Background: a winch handle's star-shaped drive sits in a socket with internal splines, and a plate below the drive keeps it from being pulled out.
- The socket is made of two squares, 17.5 mm across flats and 45 degrees apart. Its inner corners lie 9.47 mm from the axis, and the space below the splines is open.
- In one position the plate must pass down through the socket, even when it is up to 3 degrees out of line. Turned 22.5 degrees, it must catch under the splines.
- It sits on a shaft's 4.2 mm square key (corners R1, 2 mm long), between a 5.8 mm shoulder above and a 7 mm head below.
- It holds a 200 N pull, which play may put on one corner alone.
- Seawater, no maintenance. Yearly need: 20,000.

A square passes one of the socket's two squares and, at 22.5 degrees, puts four corners under the splines. I make it 16.7 mm across flats with R0.7 corners. Turned 3 degrees out of line, it still measures 17.48 mm across, just inside 17.5. The corners reach 11.52 mm from the axis, so they overlap the splines by 2.05 mm. A smaller square would pass more easily and hold less.

The thickness follows from the worst corner. 200 N acts about 7 mm outside the riveted head, on a section 16.6 mm wide. At 2 mm thick that is 127 MPa; at 1.5 mm it would be 225, over the 205 or so at which soft 316 yields. So it is 2 mm strip in 316, stamped, with outline and key hole cut in the same stroke to keep the two squares in line.

The model, in OpenSCAD:

```openscad
// Lock plate.

$fn = 96;

PLATE_T = 2;
PLATE_AF = 16.7;  // reaches 2 under the splines, and passes them up to 3 degrees out of line
PLATE_R = 0.7;
KEY_AF = 4.2;  // square that keys the plate
KEY_R = 1;

module rounded_square(af, r) {
    offset(r = r)
        square(af - 2 * r, center = true);
}

module key() {
    rounded_square(KEY_AF, KEY_R);
}

module plate() {
    linear_extrude(height = PLATE_T)
        difference() {
            rounded_square(PLATE_AF, PLATE_R);
            key();
        }
}

plate();
```
